In a miniature four-stage gear train, this double gear takes the drive from the motor and hands it on, slowing 23,000 rpm to about 5,100. It turns on a fixed 1 mm pin and rests on a 3.3 mm collar, 0.3 mm above the case's floor; from the collar's top, the motor's nylon pinion (10 teeth, module 0.2, 2.54 mm across) spans the height up to 1.7 mm at a distance of 5.5 mm, and the next wheel, nylon with 36 teeth of module 0.25 and 9.32 mm across, lies at 1.2 to 2.3 mm on an axis 5.85 mm away. The gear above starts at 2.7 mm, the case walls stand 5.2 mm to either side, and the bearing under the next wheel is cut back to 4.81 mm from this gear's axis. The pinion is fast on its shaft and cannot give way, torque here reaches 4.4 N mm at stall, and 40,000 are made a year.

Slowing by 4.5 from 10 teeth needs a wheel of 45. It is 0.8 mm thick, enough for about 1 N at its teeth, and sits below the next wheel with 0.4 mm between them. Above it stands an 11-tooth pinion, 3.46 mm across, which ends 0.1 mm under the gear above.

The mesh with the motor is the delicate one. Its pinion has no play of its own, so any error in the centres goes straight into the teeth. I therefore cut the wheel's teeth thinner, with a shift of -0.8 module, which leaves more backlash there.

Acetal is the partner for two nylon neighbours and slides well on the steel pin, in a 1.05 mm bore. Injection moulding makes both gears in one piece. The gate sits in a dimple 0.3 mm deep in the underside, outside the collar, so its scar cannot rub on the case's floor.

The model, in build123d:

```python
"""First gear. z = 0 is the bottom of the case; the gear's underside, on the collar's top, lies at z = 15.8."""

import math
from build123d import *

BORE_LEAD = 0.1
PIN_BORE = 1.05
SPINDLE_BORE = 1.25
STAGES = [(0.2, (10, 0.3, 2.54), (45, -0.8, 9.32)),
          (0.25, (11, 0.35, 3.46), (36, -0.59, 9.32)),
          (0.3, (8, 0.4, 3.22), (31, -0.54, 9.78)),
          (0.35, (8, 0.5, 3.78), (25, -0.41, 9.4))]
MIDDLE_X, FIRST_CENTRES = 5.85, 5.5  # from the next wheel's axis to this gear's pin, and on to the motor
FIRST_ALLOWANCE = 0.04  # more room under the tips of the first mesh, whose pinion is fast on the motor and cannot give way
PRESSURE_ANGLE = 20
ROOT_CLEAR, PINION_ROOT, WHEEL_ROOT = 0.18, 0.45, 0.7  # under the mate's tips; height of the fully rounded roots; in modules
GEAR_Z = [(15.8, 16.6, 18.4), (17, 18.1, 21.1), (18.5, 20.8, 24.9)]  # underside, top of the wheel, top of the pinion
DIMPLES = [(2.9, 1.6, 0.3), (3.1, 1.6, 0.4), (2.7, 2, 0.5), (2.2, 2, 0.5)]  # each wheel's gate scar lies sunk in its underside: from the axis, across, deep
GEAR_BORES = (PIN_BORE, SPINDLE_BORE, PIN_BORE)  # of first, second and third gear


def polar(radius, angle):
    return radius * math.cos(angle), radius * math.sin(angle)


def level(z):
    return Plane.XY.offset(z)


def lead_in(x, z, d, way, size=BORE_LEAD):
    """The chamfer at the mouth of a bore that starts at (x, 0, z) and runs up (1) or down (-1)."""
    return Solid.make_cone(d / 2 + size, d / 2, size, Plane((x, 0, z), z_dir=(0, 0, way)))


def involute_teeth(stage, gear, mate, root_round):
    """A spur gear's outline, with a tooth on +x; its roots clear the mate's tips."""
    module, (teeth, shift, tip_d) = STAGES[stage][0], gear
    alpha = math.radians(PRESSURE_ANGLE)
    base, tip = module * teeth / 2 * math.cos(alpha), tip_d / 2
    root = (MIDDLE_X if stage else FIRST_CENTRES - FIRST_ALLOWANCE) - mate[2] / 2 - ROOT_CLEAR * module
    thickness = math.pi / 2 + 2 * shift * math.tan(alpha)

    def half_angle(radius):
        roll = math.acos(min(base / radius, 1))
        return thickness / teeth + math.tan(alpha) - alpha - math.tan(roll) + roll

    foot = root + root_round * module
    start = max(base, foot)
    radii = [start + (tip - start) * (k / 4) ** 2 for k in range(5)]
    edges, step = [], math.tau / teeth
    for k in range(teeth):
        middle = k * step
        rising, falling = ([polar(r, middle + way * half_angle(r)) for r in radii] for way in (-1, 1))
        edges += [Edge.make_spline([Vector(p) for p in flank]) for flank in (rising, falling)]
        edges.append(Edge.make_three_point_arc(rising[-1], polar(tip, middle), falling[-1]))
        edges.append(Edge.make_three_point_arc(polar(foot, middle + half_angle(foot)), polar(root, middle + step / 2), polar(foot, middle + step - half_angle(foot))))
        if foot < base:
            edges += [Edge.make_line(polar(foot, middle + way * half_angle(foot)), flank[0]) for way, flank in ((-1, rising), (1, falling))]
    return Face(Wire(edges))


def pinion_teeth(stage):
    _, pinion, wheel = STAGES[stage]
    return involute_teeth(stage, pinion, wheel, PINION_ROOT)


def wheel_teeth(stage):
    _, pinion, wheel = STAGES[stage]
    return involute_teeth(stage, wheel, pinion, WHEEL_ROOT)


def gate_dimple(stage, z):
    """The hollow round the gate in that stage's wheel, whose underside lies at z."""
    x, d, depth = DIMPLES[stage]
    return Solid.make_cone(d / 2, d / 2 - depth / 3, depth, Plane((x, 0, z)))


stage = 0

low, step, top = GEAR_Z[stage]
with BuildPart() as gear:
    with BuildSketch(level(low)):
        add(wheel_teeth(stage))
    extrude(amount=step - low, dir=(0, 0, 1))
    with BuildSketch(level(step)):
        add(pinion_teeth(stage + 1))
    extrude(amount=top - step, dir=(0, 0, 1))
    with Locations((0, 0, top)):
        Hole(GEAR_BORES[stage] / 2)
    add([lead_in(0, low, GEAR_BORES[stage], 1, 2 * BORE_LEAD), gate_dimple(stage, low)], mode=Mode.SUBTRACT)

result = gear.part
```
